When the current goes off, springs push this plate against a friction disc; when it comes on, a ring magnet pulls it back by 0.2 mm.

- Magnet: inner pole 26 to 40 mm across, outer pole 62 to 83 mm. About 0.66 mWb must pass through the plate to overcome the springs.
- Six springs, 6.5 mm across, push with 325 N in all, on a 72 mm circle at 0°, 60° and so on.
- Six fixed posts, 8 mm across, stand on the same circle, midway between the springs. They must keep the plate from turning under 3 N m.
- The lining it presses on is 42 to 62 mm across.
- A 24 mm hub turns in the middle. A rubber band of 82 mm bore surrounds the plate.
- For release by hand, two M4 screws come through the magnet at 105° and 285° and must draw the plate back.
- 2,000 a year.

The plate has to carry flux, so I use mild steel. Flux crowds most at the edge of the inner pole, where it crosses π × 40 × 4.5 = 565 mm². At 0.66 mWb that is 1.2 T, comfortably below saturation, so 4.5 mm is thick enough. The same thickness gives the release screws 4.5 mm of M4 thread, for about 160 N each.

The outline is laser cut: 80 mm across to clear the band, with a 27 mm bore round the hub. Six notches, 8.3 mm wide, ride on the 8 mm posts. They stop the plate turning and still let it slide. Each notch ends 31.85 mm from the centre, just outside the lining, so the whole lining stays supported. The springs push on the solid lands between notches.

Both faces are ground, because a warped plate would use up a gap of only 0.2 mm.

The part in FreeCAD (millimetres):

```python
"""Brake armature. Its notches ride on the posts, which take the torque. Without power, two M4 x 30 screws through the magnet draw it back and free the friction disc."""

import math

import FreeCAD as App
import Part
from FreeCAD import Vector

BRAKE_PLATE_D = 80
BRAKE_PLATE_T = 4.5
BRAKE_PLATE_BORE = 27
BRAKE_CIRCLE = 72
BRAKE_M = 4
BRAKE_MOUNT_ANGLES = (30, 150, 270)
BRAKE_NOTCH_W = 8.3
RELEASE_ANGLES = (105, 285)
CORNER_R = 1


def polar(radius, angle, centre=(0, 0)):
    a = math.radians(angle)
    return Vector(centre[0] + radius * math.cos(a), centre[1] + radius * math.sin(a), 0)


RELEASE_HOLES = [polar(BRAKE_CIRCLE / 2, a) for a in RELEASE_ANGLES]


def arc(start, middle, end):
    return Part.Arc(start, middle, end).toShape()


def notch(angle):
    """The edges of one notch with its rounded corners, counterclockwise along the outline."""
    rim = BRAKE_PLATE_D / 2
    half = BRAKE_NOTCH_W / 2
    bottom = BRAKE_CIRCLE / 2

    # Centre of the corner rounding, tangent to the rim and to the notch's side
    y = half + CORNER_R
    x = math.sqrt((rim - CORNER_R) ** 2 - y ** 2)
    lean = math.degrees(math.atan2(y, x))
    middle = (90 - lean) / 2

    points = [
        polar(rim, -lean),
        polar(CORNER_R, middle, (x, -y)),
        Vector(x, -half, 0),
        Vector(bottom, -half, 0),
        Vector(bottom - half, 0, 0),
        Vector(bottom, half, 0),
        Vector(x, half, 0),
        polar(CORNER_R, -middle, (x, y)),
        polar(rim, lean),
    ]
    turn = App.Rotation(Vector(0, 0, 1), angle)
    p = [turn.multVec(point) for point in points]
    next_notch = polar(rim, angle + 60 - lean)

    return [
        arc(p[0], p[1], p[2]),
        Part.LineSegment(p[2], p[3]).toShape(),
        arc(p[3], p[4], p[5]),
        Part.LineSegment(p[5], p[6]).toShape(),
        arc(p[6], p[7], p[8]),
        arc(p[8], polar(rim, angle + 30), next_notch),
    ]


outline = []
for i in range(6):
    outline += notch(BRAKE_MOUNT_ANGLES[0] + 60 * i)

plate = Part.Face(Part.Wire(outline)).extrude(Vector(0, 0, BRAKE_PLATE_T))
plate = plate.cut(Part.makeCylinder(BRAKE_PLATE_BORE / 2, BRAKE_PLATE_T))
for place in RELEASE_HOLES:
    plate = plate.cut(Part.makeCylinder(BRAKE_M / 2, BRAKE_PLATE_T, place))

result = plate
Part.show(result)
```
